When our gripper sets a carton down, its tines are pulled out backwards from under it. Something fixed must hold the carton in place meanwhile: that is your part. Heights are measured from the underside of the gripper's head; y is sideways from the middle.

The carton is 320 mm wide and 212 high, with its underside at −462.6, level with the tops of the tines. Your part is fixed to the rear ends of two bars, 19 mm thick at y = ±154.5, from 0 to −50.8. These ends lie in the plane of the carton's back, and each has two M6 threads in the middle of its thickness, at −9.4 and −41.4.

The fork's posts move just behind, starting 10.5 mm from that plane. Through the plane itself pass the fork's slide (y to ±90, down to −44) and the clamp's cylinder and yoke (y to ±30, down to −259). The tines drag with 60 N at the carton's underside. Weight counts. 400 a year.

The part is a flat wall with large openings: laser-cut 6061, anodised. At 9.53 mm it fills the 10.5 mm gap in front of the posts but for 1 mm, so its M6 screws are countersunk from behind.

It ends 2 mm above the tines. The lower 166 mm is full width and backs the carton; above that a notch 224 mm wide runs out through the top, to −294. It clears the slide by 22 mm each side and the clamp by about 35 mm below. What remains beside it are two legs, 52 mm wide, that hang from the bars. Their tops lie at −0.5, because the head reaches back over the leg on the +y side: with the top edge at 0, a wall cut 0.2 mm long would keep that bar off the head.

60 N at the bottom, 410 mm below the bars, gives 12.3 N m in each leg. With 52 × 9.53² / 6 = 787 mm³ that is 16 MPa, and the lower edge gives less than 3 mm, which a carton tolerates. Two windows of 100 × 90 mm in the lower part save another 0.45 kg.

The model, in FreeCAD:

```python
"""Back plate. z = 0 lies 25.53 above the underside of the gripper's head; the carton's back is at x = 25.5, and x points to the rear."""

import FreeCAD as App
import Part
from FreeCAD import Vector

X = Vector(1, 0, 0)
CLEARANCE = {3: 3.4, 4: 4.5, 5: 5.5, 6: 6.6, 8: 9, 10: 11, 12: 13.5, 16: 18}
COUNTERSINK = {6: 13.44, 10: 22.4}  # ISO 10642


def grid(us, vs):
    return [(u, v) for u in us for v in vs]


SPACER_T, HEAD_T = 16, 9.53
HEAD_Z = -SPACER_T - HEAD_T
HAND_HALF = 164
HEAD_RIGHT = 25.5
CHEEK_T = 19.05
CHEEK_H = 50.8
CHEEK_Y = HAND_HALF - CHEEK_T / 2
CHEEK_Z = HEAD_Z - CHEEK_H / 2
CHEEK_ENDS = grid((-CHEEK_Y, CHEEK_Y), (-16, 16))
UPRIGHT_Z = (-450, -20)
BAR_H = 38.1
BAR_Z = UPRIGHT_Z[0] - BAR_H
BACK_T = 9.53
# y from and to, z from and to, corner radius
BACK_OUTLINE, BACK_GAP = (-HAND_HALF, HAND_HALF, BAR_Z + 2, HEAD_Z - 0.5, 3), (-112, 112, -320, 0, 20)  # the 0.5 lets the cheeks seat on the head
BACK_WINDOWS = [(a, b, -440, -350, 14) for a, b in ((-112, -12), (12, 112))]


def slab(y0, y1, z0, z1, radius):
    """A block as thick as the plate, with its corners rounded."""
    box = Part.makeBox(BACK_T, y1 - y0, z1 - z0, Vector(HEAD_RIGHT, y0, z0))
    corners = [e for e in box.Edges if abs(e.Vertexes[0].X - e.Vertexes[1].X) > 1]
    return box.makeFillet(radius, corners)


def countersunk_hole(y, z, d):
    """A clearance hole through the plate for a countersunk screw, from the rear."""
    mouth = Vector(HEAD_RIGHT + BACK_T + 0.5, y, z)
    hole = Part.makeCylinder(CLEARANCE[d] / 2, BACK_T + 1, mouth, -X)
    sink = Part.makeCone(COUNTERSINK[d] / 2 + 0.5, 1, COUNTERSINK[d] / 2 - 0.5, mouth, -X)
    return [hole, sink]


plate = slab(*BACK_OUTLINE)
for window in (BACK_GAP, *BACK_WINDOWS):
    plate = plate.cut(slab(*window))
for y, z in CHEEK_ENDS:
    for cutter in countersunk_hole(y, CHEEK_Z + z, 6):
        plate = plate.cut(cutter)

result = plate.removeSplitter()
Part.show(result)
```
